- Offset fork for a small robot's arm. One turns on the shoulder servo, and the same piece joins elbow and forearm.
- Needed: 20 a year.
- Datum: centre of the base's outer face.
- Base, at the shoulder: a servo horn with an 8 mm hub and M2 threads on a 16 mm circle. At the elbow, the forearm is bolted on with M2 at 45° on the same circle, and its brace with one more M2, 8 mm from the centre toward the body, on left and right arms alike.
- The fork straddles a servo whose axis is parallel to the base, 30 mm from its outer face and 21 mm to one side.
- That servo's horn and idler need 41.3 mm between the cheeks. Each has an 8 mm hub and M2 threads on a 16 mm circle, and the servo goes in with its hubs on.
- Worst load: 22 N along the servo's axis, 170 mm away from it, in a fall on the hand.

A fall on the hand gives 22 × 170 = 3,740 N mm, which pulls on one cheek and pushes on the other with 86 N. The base bends most, at the bolts 16 mm inside the cheek: 86 × 16 / (22.6 × 2²/6) = 91 MPa. As the axis lies 21 mm to one side, the same force twists the base there: 86 × 21 / (22.6 × 2²/3) = 60 MPa of shear. Together they make √(91² + 3 × 60²) = 138 MPa. 5052-H32 yields at 193 MPa, so 2 mm sheet is enough, and it takes the tight 2 mm bends.

The blank is laser-cut and bent to a U. The cheek holes are drilled after bending, because the bends' scatter would put them out of line.

From a base 27 mm wide the cheeks lean over at 45° toward the offset axis. They end 2.5 mm past it in open 8.4 mm notches, so the servo slides in along the slant with its hubs on. Chamfered mouths guide it. Each cheek takes five screws, and a small window lightens it.

CAD program (OpenSCAD, mm):

```openscad
// Arm yoke. Angled yoke of shoulder and elbow; the base's outer face is z = 0, and the cheeks lean toward -y.

$fn = 96;
eps = 0.01;

ARM_OUT = 30;    // base of an arm yoke to the axis that it straddles
ARM_DROP = 21;
SMALL_HORN = 20.5;
SMALL_HUB_D = 8;
SMALL_CIRCLE = 16;
CLEAR = 2.2;
SHEET = 2;
BEND = 2 * SHEET;
HUB_PLAY = 0.2;
LEAD_IN = 0.4;
NOTCH_THROAT = 2;
FORK_PLAY = 0.3;
SMALL_CHEEK = SMALL_HORN + FORK_PLAY / 2;
ARM_YOKE_W = 27;
ARM_CHEEK_W = 24;
ARM_PAST_AXIS = 2.5;
ARM_SLANT = 45;
ARM_WINDOW = [[5.5, 8.5], [-8, 8.5], [-15, 15.5], [-8, 22]];

HALF_CIRCLE = [-90:45:90];
YOKE_BASE_HOLES = [0, 180, 45, 135, 225, 315];

// Points of the cheeks, as [y, z]
axis = [-ARM_DROP, ARM_OUT];
lean = [-sin(ARM_SLANT), cos(ARM_SLANT)];
across = [lean.y, -lean.x] * ARM_CHEEK_W / 2;
half = ARM_YOKE_W / 2;
far = axis + lean * ARM_PAST_AXIS + across;
near = axis + lean * ARM_PAST_AXIS - across;

function back_to(corner, y) = corner + lean * ((y - corner.x) / lean.x);

function polar(radius, angle) = radius * [cos(angle), sin(angle)];

// A polygon with every corner rounded.
module rounded(points, radius) {
    offset(r = radius) offset(delta = -radius) polygon(points);
}

// Open notch for a horn's hub, flared at its mouth.
module horn_seat() {
    notch = SMALL_HUB_D + 2 * HUB_PLAY;
    circle(d = notch);
    translate([-notch, -notch / 2]) square(notch);
    polygon([
        [-NOTCH_THROAT, -notch / 2],
        [-NOTCH_THROAT, notch / 2],
        [-NOTCH_THROAT - notch / 2, notch],
        [-NOTCH_THROAT - notch / 2, -notch]
    ]);
    for (a = HALF_CIRCLE)
        translate(polar(SMALL_CIRCLE / 2, a)) circle(d = CLEAR);
}

// Plain hole through the base.
module drill(d, at = [0, 0]) {
    translate([at.x, at.y, -eps]) cylinder(d = d, h = SHEET + 2 * eps);
}

// Chamfers the fork's mouth along the inner edge of the cheek at +x.
module lead_in() {
    translate([SMALL_CHEEK, axis.x, axis.y])
        rotate([ARM_SLANT, 0, 0])
            translate([0, 0, ARM_PAST_AXIS])
                rotate([90, 0, 0])
                    linear_extrude(2 * ARM_CHEEK_W, center = true)
                        polygon([
                            [-LEAD_IN, -2 * LEAD_IN],
                            [2 * LEAD_IN, LEAD_IN],
                            [-LEAD_IN, LEAD_IN]
                        ]);
}

// The flat part of the base, drawn up to the top of the cheeks.
module between_bends() {
    flat = SMALL_CHEEK - SHEET;
    translate([-flat, BEND]) square([2 * flat, far.y]);
}

// The bent sheet, seen along y.
module channel() {
    difference() {
        offset(r = BEND) between_bends();
        offset(r = SHEET) between_bends();
    }
}

// Base and cheek, seen along x.
module cheek() {
    difference() {
        polygon([
            [-half, -eps], [half, -eps],
            back_to(far, half), far, near, back_to(near, -half)
        ]);
        translate(axis) rotate(ARM_SLANT - 90) horn_seat();
        rounded(ARM_WINDOW, 1.2);
    }
}

module yoke() {
    difference() {
        intersection() {
            rotate([90, 0, 0])
                linear_extrude(3 * ARM_CHEEK_W, center = true) channel();
            rotate([90, 0, 90])
                linear_extrude(2 * (SMALL_CHEEK + SHEET + eps), center = true) cheek();
        }
        drill(SMALL_HUB_D + HUB_PLAY);
        for (a = YOKE_BASE_HOLES)
            drill(CLEAR, polar(SMALL_CIRCLE / 2, a));
        for (side = [0, 1])
            mirror([side, 0, 0]) lead_in();
    }
}

yoke();
```
